Eight links per robot, 8,000 a year, guide its compartment doors: one at the top and one at the bottom of each leaf. One shape should serve both.

Datum: the fixed pivot, x along the link.

- Pins: 5 mm, at x = 0 and 154, in plastic bushes 7 mm outside with a 4 mm seat and an 11 mm flange. The pivot's flange always faces down; the other always faces the door's middle.
- Stop post: 7.1 mm across, at x = 80, centre 8.55 mm off the line of pins.
- Lock bolt: 6 mm across, at x = 95 on the other side, centre 8.6 mm off the line; it needs about 0.6 mm of play.
- Door crank, in the same plane as the link: its round eye is 24 mm across. With the door fully open, the eye's centre stands at x = 60, 17.06 mm off the line on the bolt's side.
- Inductive switches, 5 mm across, 1 mm above the top link, range 1.5 mm on steel: at x = 30 on the line, and at x = 110, 2.5 mm off it on the stop's side.
- Worst load: someone pulls at the locked door. 90 N across the link at the far pin and 115 N along it.
- Damp air, splashes.

The switches choose the material: at 1 mm they see steel safely, while aluminium would shorten their range too far. So the link is laser cut from 4 mm mild steel, which also matches the bushes' seat, and zinc plated against splashes.

Stop and bolt leave room for a straight bar 10 mm wide. That puts its flank on the post and leaves 0.6 mm to the bolt. The switch at x = 110 then looks at the very edge, and notices soon when the door is ajar.

The crank leaves too little room for a plain bar. With the door fully open, its eye would clear the flank by 17.06 − 12 − 5 = 0.06 mm, which the tolerances of cutting and fitting use up, so the link could rub on it. The bar therefore has a relief 1 mm deep from x = 50 to 70, which makes that gap 1.06 mm and ends short of stop and bolt. It is in both flanks, since the link is turned over between bottom and top, and its inner corners are rounded to keep the notch mild.

With the door locked, the bolt is the support and 59 mm overhang. 90 × 59 / 66.7 gives 80 MPa, and the pull adds 3, against a yield of 235 MPa. The relief leaves 8 mm: with 90 × 59 / 95 = 56 N at the pivot, 56 × 70 / 42.7 gives 92 MPa at its far end, and the pull adds 4, which still holds.

The eyes are 18 mm across, which leaves 5.5 mm round each 7 mm seat, and run into the bar with 8 mm radii. The seats are reamed in a jig. The pivot's is chamfered on both faces, so its bush goes in from either side and the same link fits top and bottom.

CAD program (build123d, mm):

```python
"""Guide link."""

from build123d import *

LEAD_IN = 0.4
GUIDE_LINK_L = 154
LINK_T = 4
LINK_EYE = 18
LINK_WAIST = 10
LINK_RELIEF = (60, 20, 1, 0.8)  # middle, length, depth and corner radius; it clears the crank's eye when the door is fully open
PIN_D = 5
LINK_BUSH = (PIN_D, 7, 5, 11)  # bore, outside, length, flange
DOWN = (0, 0, -1)


def facing(point, way, along=None):
    """The place at point whose z axis points that way."""
    return Plane(origin=point, x_dir=along, z_dir=way).location


def holes(*patterns):
    """The sketch of round holes: each pattern is a diameter and its places."""
    with BuildSketch() as sketch:
        for d, places in patterns:
            with Locations(*places):
                Circle(d / 2)
    return sketch.sketch


eyes = [(0, 0), (GUIDE_LINK_L, 0)]
with BuildPart() as link:
    with BuildSketch() as blank:
        add(holes((LINK_EYE, eyes)))
        Rectangle(GUIDE_LINK_L, LINK_WAIST, align=(Align.MIN, Align.CENTER))
        fillet(blank.vertices().filter_by(lambda v: abs(abs(v.Y) - LINK_WAIST / 2) < 0.01), 8)
        middle, length, depth, corner = LINK_RELIEF
        with Locations((middle, LINK_WAIST / 2), (middle, -LINK_WAIST / 2)):  # both flanks, since the link is turned over
            RectangleRounded(length, 2 * depth, corner, mode=Mode.SUBTRACT)
    extrude(amount=LINK_T)
    with Locations(facing(eyes[0], DOWN), *[(*eye, LINK_T) for eye in eyes]):
        CounterSinkHole(LINK_BUSH[1] / 2, LINK_BUSH[1] / 2 + LEAD_IN, counter_sink_angle=90)

result = link.part
```
